In a robot's wrist, the outer ring of a ball bearing slides in a 90 mm bore so that the shaft can grow with heat, but it must not wander out. Distances run along the axis from the wrist centre. The ring's outer face lies at 88 mm and needs 0.5 mm of free travel. The bore opens at 90 mm into a recess, 110 mm across and 14 mm deep, with six M4 threads evenly spaced on a 99 mm circle in its floor. A turning journal of 69.5 mm diameter passes through the middle. No steady thrust acts, and a cover keeps the place dry. Build quantity: 300 a year.

All that this ring has to do is stand 0.5 mm in front of the bearing. With no steady thrust, aluminium 6061 is ample, and turning from tube wastes little metal. A sheet washer would lack the step that reaches into the bore.

The step is 1.5 mm long and ends at 88.5 mm, which leaves the bearing its 0.5 mm. Its outside is 89.9 mm, a loose fit in the bore. Its inside is 80 mm, so it can touch only the outer ring and never the turning inner one.

The flange is 108 mm across and 6 mm thick and drops into the recess with 1 mm all round. The M4 cap heads add 4 mm and stay 4 mm below the rim. Its 71 mm hole clears the journal by 0.75 mm. Six 4.5 mm holes match the threads.

The model, in CadQuery:

```python
"""Bearing retainer."""

import cadquery as cq

CLEAR = {4: 4.5}

FLOAT = 0.5  # a bearing that doesn't locate its shaft has this much room at its outer ring
EDGE = 0.5  # lead-in chamfer of turned pieces and pegs

J5_CASE = (90, 33)
J5_FLANGE = (108, 43)
J5_CIRCLE = 99
J5_OUTPUT = 57
TRUNNION_SHOULDER = 78
BEARINGS = {"6814": (70, 90, 10)}
J5_SEAT = J5_OUTPUT + J5_CASE[1]

TRUNNION_BEARING_END = TRUNNION_SHOULDER + BEARINGS["6814"][2]
BOTTOM = TRUNNION_BEARING_END + FLOAT
TOP = J5_SEAT + 6

SPIGOT = (BEARINGS["6814"][1] - 0.1) / 2
FLANGE = J5_FLANGE[0] / 2
RECESS = 80 / 2
BORE = (BEARINGS["6814"][0] + 1) / 2

# half section: up the outside, then down the bore
section = [
    (SPIGOT - EDGE, BOTTOM),
    (SPIGOT, BOTTOM + EDGE),
    (SPIGOT, J5_SEAT),
    (FLANGE - EDGE, J5_SEAT),
    (FLANGE, J5_SEAT + EDGE),
    (FLANGE, TOP - EDGE),
    (FLANGE - EDGE, TOP),
    (BORE + EDGE, TOP),
    (BORE, TOP - EDGE),
    (BORE, J5_SEAT + EDGE),
    (BORE + EDGE, J5_SEAT),
    (RECESS, J5_SEAT),
    (RECESS, BOTTOM + EDGE),
    (RECESS + EDGE, BOTTOM),
]

retainer = (
    cq.Workplane("XZ")
    .polyline(section)
    .close()
    .revolve(360, (0, 0, 0), (0, 1, 0))
    .faces(">Z")
    .workplane(origin=(0, 0, TOP))
    .polarArray(J5_CIRCLE / 2, 15, 360, 6)
    .hole(CLEAR[4])
)

result = retainer
```
